A robot's hollow base has an opening in its rear face, 260 wide and 156 high, and this plate closes it against dust and splashes while it carries the plugs. Measured from the middle of the opening's lower edge, which lies 22 above the floor on a machined face at least 304 wide and 200 high, two connector boxes of 86 x 118 stand outside at 52 to either side and 90 up, each with four M5 threads at ±33 and ±46 and a cable bundle that needs a 44 hole. Inside, a battery board with holes at ±29 and ±37 stands on M3 standoffs about the point 90 up on the middle line, and an earth terminal needs an M5 stud; 300 plates a year.

The plate seals, holds two boxes and a board, and bears only the pull of plugs. Mild steel cut by laser does that without tooling; it is then tapped in a jig, tumbled and painted.

It is 300 x 192, which laps the opening by 20 at the sides and 18 above and below. Eight M5 screws run round this rim, no more than 141 apart, so that sealant stays pressed.

At 4 mm thick it gives the M3 standoffs eight turns of thread and the M5 earth stud five, so neither needs a nut to hold it in the plate. For painting, the threads are plugged and a spot of 12 round the earth stud is masked on the inside, so that the terminal has bare steel under it. The boxes are screwed on from inside through 5.5 holes, and their screws cannot be reached once the plate is on. Two 44 holes take grommets, which keep the cut edges off the cables.

The part in FreeCAD (millimetres):

```python
"""Connector plate, where it stands on the robot: x points into the base, y to the side, and z up from the floor. The middle of the opening's lower edge is (-253, 0, 22)."""

import FreeCAD as App
import Part
from FreeCAD import Vector

CLEAR = {3: 3.4, 4: 4.5, 5: 5.5, 6: 6.6, 8: 9, 10: 11, 12: 13.5}  # clearance holes


def grid(us, vs):
    return [(u, v) for u in us for v in vs]


def post(d, start, end, at):
    """Cylinders along x at the spots (y, z) from level start to level end."""
    return [Part.makeCylinder(d / 2, end - start, Vector(start, y, z), Vector(1, 0, 0)) for y, z in at]


BASE_REAR = -253
PLATE_FACE = BASE_REAR - 4
PLATE_SCREWS = grid((-141, 141), (12, 100, 188)) + grid((0,), (12, 188))
BOX_AT, CABLE_HOLE = [(-52, 112), (52, 112)], 44
BOX_CORNERS = grid((-33, 33), (-46, 46))
BOX_SCREWS = [(y + u, z + v) for y, z in BOX_AT for u, v in BOX_CORNERS]
BATTERY_HOLES = grid((-29, 29), (-37, 37))
BATTERY_AT = (0, 112)
BATTERY_SCREWS = [(u + BATTERY_AT[0], v + BATTERY_AT[1]) for u, v in BATTERY_HOLES]
EARTH_SCREW = [(-112, 60)]  # a stud for the earth alone

plate = Part.makeBox(BASE_REAR - PLATE_FACE, 300, 192, Vector(PLATE_FACE, -150, 4))
plate = plate.makeFillet(4, [e for e in plate.Edges if e.BoundBox.XLength > 1])

cuts = []
for d, at in [
    (CLEAR[5], PLATE_SCREWS),
    (CLEAR[5], BOX_SCREWS),
    (CABLE_HOLE, BOX_AT),
    (3, BATTERY_SCREWS),
    (5, EARTH_SCREW),
]:
    cuts += post(d, PLATE_FACE - 1, BASE_REAR + 1, at)

result = plate.cut(Part.makeCompound(cuts))
Part.show(result)
```
